Under each side of a palletizing station, 82 mm above the floor, this part carries a 90 g pallet switch and hides its cable and that of a pallet sensor. On one side the frame's flat underside has M8 threads for 12 mm screws at −440, 0 and +380 mm along a line, and the switch needs a vertical face 70 mm outboard of that line, with two M4 x 10 screws through its 6 mm flange, 42 mm apart about +437 mm and 17 mm below the underside; the other side is its mirror image, and the buyer wants one spare for both. Shoes knock against it, hands reach under it when cleaning, the part itself may hang no lower than 50 mm above the floor, and 600 are used a year.

One horizontal face for the frame and one vertical face for the switch make an angle. It is laser-cut from 4 mm S235 and folded once, 4 mm inside radius, with the open edges broken for the hands.

The top leg is 90 mm wide, so it reaches 20 mm past the screw line and gives the cables a surface to be fixed to. The front leg drops 26 mm, to 56 mm above the floor, and screens them.

To serve both sides, each hole pattern is repeated at the opposite end. The top has five 9 mm holes, at 0, ±380 and ±440 mm, and the front has four M4 threads. Each side uses three of the holes and two of the threads. At 4 mm, the sheet holds all that the switch's screws offer beyond its flange. The length is 970 mm, which leaves 27 mm beyond the last thread.

The model, in CadQuery:

```python
"""Sensor rail. x = 0 is at the middle screw, y = 0 is the face that takes the switch, with the screw line at y = 70, and z = 0 is the frame's underside."""

import cadquery as cq

TUBE_H = 100
FRAME_TOP = 182
FRAME_BOTTOM = FRAME_TOP - TUBE_H
RAIL_Y = 280
STRIP_X, STRIP_L, STRIP_Y, STRIP_W, STRIP_H, STRIP_T, STRIP_SCREWS = 180, 970, 350, 90, 26, 4, (-440, 0, 380)
LIMIT_X = 617
LIMIT_Z = 65
LIMIT_SCREWS = 42
CLEAR = {3: 3.4, 4: 4.5, 5: 5.5, 6: 6.6, 8: 9, 10: 11, 12: 13.5}
SIDES = (-1, 1)


def strip_holes():
    """Both patterns stand at both ends, so that one sensor rail serves either side."""
    top = [(x, STRIP_Y - RAIL_Y) for x in sorted({s * x for x in STRIP_SCREWS for s in SIDES})]
    front = [(a * (LIMIT_X - STRIP_X) + b * LIMIT_SCREWS / 2, LIMIT_Z - FRAME_BOTTOM) for a in SIDES for b in SIDES]
    return top, front


t, (top, front) = STRIP_T, strip_holes()
rail = (
    cq.Workplane("YZ")
    .moveTo(0, -STRIP_H)
    .lineTo(t, -STRIP_H)
    .lineTo(t, -2 * t)
    .tangentArcPoint((2 * t, -t), relative=False)
    .lineTo(STRIP_W, -t)
    .lineTo(STRIP_W, 0)
    .lineTo(2 * t, 0)
    .tangentArcPoint((0, -2 * t), relative=False)
    .close()
    .extrude(STRIP_L / 2, both=True)
)
rail = rail.cut(cq.Workplane("XY").pushPoints(top).circle(CLEAR[8] / 2).extrude(-t))
rail = rail.cut(cq.Workplane("XZ").pushPoints(front).circle(4 / 2).extrude(-t))

result = rail
```
